Design the tray that locates two battery packs on top of a drone. Crews swap packs several times a day, in gloves, often in the rain.

Each pack measures 206 x 280 x 88 mm and weighs 11 kg. They lie side by side with their centres at x = ±110 from the drone's middle, long sides fore and aft. They need a little play for tolerance and heat. A strap, 25 mm wide and 1.2 mm thick, runs fore and aft over each pack and must be anchored to the tray. A post, 10 mm across flats, with an M6 stud stands between the packs, at the centre.

The flat deck beneath takes M5 screws at (±200, ±110), (±200, 0) and (±120, 0). Two hatches in the deck, 300 x 112 mm and centred at (0, ±78), open onto the electronics under the tray. A pad of closed-cell foam, bonded in, will cover the tray's floor. Behind the tray, a lid begins at y = 146. Weight matters; 100 a year.

Placed as asked, the packs cover 426 x 280 mm. The tray is 429 x 285 mm inside, 3 mm more than the packs sideways and 5 mm more lengthwise, and the post keeps them from sliding into the 14 mm between them. Lengthwise, 3 mm would be too tight: a strap's loop passes inside the rim at both ends and takes 2.4 mm, which would leave 0.6 mm, and an ABS pack case grows by about that much over 30 °C. The 5 mm leave 2.6 mm. At the rear the tray reaches y = 144.5, just short of the lid.

Folded sheet suits 100 a year, with no tooling to pay for. I use 2 mm 5052, which bends without cracking round a 3 mm inside radius, and anodise it. Four rims, 30 mm high, hold the packs sideways. They stop 12 mm short of the corners, so they fold freely, need no welding and let rain out.

The front and rear rims each have two slots, 30 x 4 mm, in line with the packs' centres for the 25 mm straps.

Four windows of 140 x 84 mm save about 250 g and leave a border and a cross of metal under the screws and the post. They lie over the deck's hatches and reach 20 mm past their ends, so the foam pad must be bonded down all round them to keep rain off the electronics. At the front and rear the flat floor overlaps the hatches by only 5.5 mm, so the tray must also be bedded on sealant. The bead must run round each hatch together with its two windows, as close to the hatch's ends there is no metal above it.

CAD program (CadQuery, mm):

```python
"""Battery tray."""

import math

import cadquery as cq

CLEAR = {3: 3.4, 4: 4.5, 5: 5.5, 6: 6.6}  # ISO 273 medium
HATCH_Y = 78
TRAY_POSTS = [(x, y) for x in (-200, 200) for y in (-110, 110)]
BEAM_SCREWS = [(x, 0) for x in (-200, -120, 120, 200)]
SHEET_T = 2
BEND_R = 3
PACK_X = 110
TRAY = (429, 285)  # inside; lengthwise the straps' loops take 2.4 of the packs' play
TRAY_H = 30
TRAY_WINDOW = (140, 84)
STRAP_SLOT = (30, 4)
STRAP_Z = 20
BOTH = (1, -1)


def flange_section(at, height):
    """A sheet's 90 degree bend and the leg above it; the leg's inner face stands at x = at."""
    x, z = at - BEND_R, SHEET_T + BEND_R  # the bend's centre
    outer = BEND_R + SHEET_T
    c = math.sqrt(0.5)
    return (
        cq.Workplane("XZ")
        .moveTo(x, 0)
        .threePointArc((x + outer * c, z - outer * c), (x + outer, z))
        .lineTo(at + SHEET_T, height)
        .lineTo(at, height)
        .lineTo(at, z)
        .threePointArc((x + BEND_R * c, z - BEND_R * c), (x, SHEET_T))
        .close()
    )


TRAY_WINDOWS = [(x * 100, y * HATCH_Y) for x in BOTH for y in BOTH]
TRAY_CORNER = 12  # the rims stop short of the corners

windows = (
    cq.Workplane("XY")
    .pushPoints(TRAY_WINDOWS)
    .rect(*TRAY_WINDOW)
    .extrude(SHEET_T)
    .edges("|Z")
    .fillet(15)
)
holes = (
    cq.Workplane("XY")
    .pushPoints(TRAY_POSTS + BEAM_SCREWS)
    .circle(CLEAR[5] / 2)
    .extrude(SHEET_T)
)
tray = (
    cq.Workplane("XY")
    .rect(TRAY[0] - 2 * BEND_R, TRAY[1] - 2 * BEND_R)
    .extrude(SHEET_T)
    .edges("|Z")
    .fillet(4)
    .cut(windows)
    .cut(holes)
    .cut(cq.Workplane("XY").circle(CLEAR[6] / 2).extrude(SHEET_T))
)

for k in range(4):
    flange = flange_section(TRAY[k % 2] / 2, TRAY_H).extrude(
        TRAY[1 - k % 2] / 2 - TRAY_CORNER, both=True
    )
    tray = tray.union(flange.rotate((0, 0, 0), (0, 0, 1), 90 * k))

strap_slots = (
    cq.Workplane("XZ")
    .pushPoints([(s * PACK_X, STRAP_Z) for s in BOTH])
    .rect(*STRAP_SLOT)
    .extrude(TRAY[1], both=True)
    .edges("|Y")
    .fillet(1)
)
tray = tray.cut(strap_slots)

result = tray
```
